After the thumb lets go, this spring returns the release plate of a pair of pipe shears, turning it back through 24.5 degrees against greased friction with at least 100 N mm. It works round a fixed hub that is 15.2 mm across at its free end and 15.5 at its foot, in a space 4.1 mm high between the plate and the body's floor. It can bear on a fixed stud 5.2 mm across at its free end and 5.5 at its foot, 16 mm from the hub's axis at -35 degrees, and on the plate in a 2.4 mm hole 18 mm from the axis at +60 degrees, the plate being 1.52 mm thick and the blade 0.07 mm behind it. The yearly number is 30,000.

A torsion spring fits a flat space round a hub. This one has about two and a half turns of 1.1 mm spring wire, close wound at 18 mm mean diameter. The coil is 3.9 mm high and so fits the 4.1 mm, and it stays clear of the hub when wound. These are its sizes in place, with the plate at rest, and so it is drawn. It must be coiled 65 degrees more open, with 2.27 turns at 19.4 mm mean diameter, or it has no preload.

One leg lies against the stud. The other runs out to the plate and ends in a tip bent through a right angle, 1.9 mm from the leg's centre line. That reaches into the hole and stays clear of the blade. With the leg lying on the plate, the tip goes 1.9 - 0.55 = 1.35 mm deep and ends 0.17 mm inside the plate. With the coil lifted against the body's floor, it is still over 1 mm deep. A tip of 2.15 mm would go 1.60 mm deep and stand 0.08 mm out behind the plate, where the blade is 0.07 mm away.

The rate is about 1.75 N mm per degree. With 65 degrees of preload the spring gives 65 x 1.75 = 114 N mm at rest. At the end of the stroke it gives 156 N mm, and the wire sees 32 x 156 / (3.14 x 1.1³) = 1,190 MPa, which spring wire bears. It is coiled and bent on a wire former.

The part in CadQuery (millimetres):

```python
"""Release spring, as it sits with the plate at rest: wound up 65 degrees from its free form.

The origin is on the hub's axis, level with the centre line of the leg that runs to the plate.
The spring lies upside down, with the plate toward +Z.
"""

from math import asin, atan2, cos, degrees, hypot, radians, sin
import cadquery as cq


def polar(radius, angle, about=(0, 0)):
    return about[0] + radius * cos(radians(angle)), about[1] + radius * sin(radians(angle))


STUD = polar(16, -35)
STUD_D = 5  # without its taper, which adds up to 0.23 to the radius where the leg lies
PLATE_HOOK = polar(18, 60)
HOOK_D = 2.4
HUB_COIL = 9
ANCHOR_LEG = 13
SPRING_BEND = 1.3
COIL_GAP = 0.03


def leg_to(point, clear):
    """Heading and length of a spring's leg that leaves its coil anticlockwise; the point lies `clear` beside the coil's centre."""
    reach = hypot(*point)
    return degrees(atan2(point[1], point[0]) + asin(clear / reach)), (reach**2 - clear**2) ** 0.5


def hub_spring(hole, hole_d, side, wire, coils, tip):
    """A spring round the pivot hub, from the stud to a hole; with side -1 it lies upside down and turns the other way."""
    x, y = polar((hole_d - wire) / 2, degrees(atan2(hole[1], hole[0])) - side * 90, hole)
    anchor = leg_to((STUD[0], side * STUD[1]), -(HUB_COIL + wire / 2 + STUD_D / 2 + 0.23))[0]
    heading, length = leg_to((x, side * y), HUB_COIL)
    return dict(wire=wire, radius=HUB_COIL, pitch=wire + COIL_GAP, heading=heading, wrap=(heading - anchor - 180) % 360 + 360 * coils,
                legs=(ANCHOR_LEG, length), tip=tip)


RELEASE_SPRING = hub_spring(PLATE_HOOK, HOOK_D, -1, wire=1.1, coils=2, tip=1.9)  # the tip ends inside the plate, clear of the blade


def spring_line(radius, pitch, heading, wrap, legs, tip):
    """The wire's centre line: first leg, coil, second leg at Z = 0, bent tip."""
    start, height = heading - 90 - wrap, pitch * wrap / 360
    first, last = polar(radius, start), polar(radius, heading - 90)
    coil = cq.Wire.makeHelix(pitch, height, radius, center=cq.Vector(0, 0, -height))
    coil = coil.rotate(cq.Vector(0, 0, 0), cq.Vector(0, 0, 1), start)
    end = polar(legs[1], heading, last)
    bend_start = cq.Vector(*polar(legs[1] - SPRING_BEND, heading, last), 0)
    bend_end = cq.Vector(*end, SPRING_BEND)
    return cq.Wire.assembleEdges([
        cq.Edge.makeLine(cq.Vector(*polar(legs[0], start - 90, first), -height), cq.Vector(*first, -height)),
        *coil.Edges(),
        cq.Edge.makeLine(cq.Vector(*last, 0), bend_start),
        cq.Edge.makeTangentArc(bend_start, cq.Vector(*polar(1, heading), 0), bend_end),
        cq.Edge.makeLine(bend_end, cq.Vector(*end, tip)),
    ])


sizes = dict(RELEASE_SPRING)
wire = sizes.pop("wire")

line = spring_line(**sizes)
result = (
    cq.Workplane(cq.Plane(origin=line.startPoint(), normal=line.tangentAt(0)))
    .circle(wire / 2)
    .sweep(line, transition="transformed")
)
```
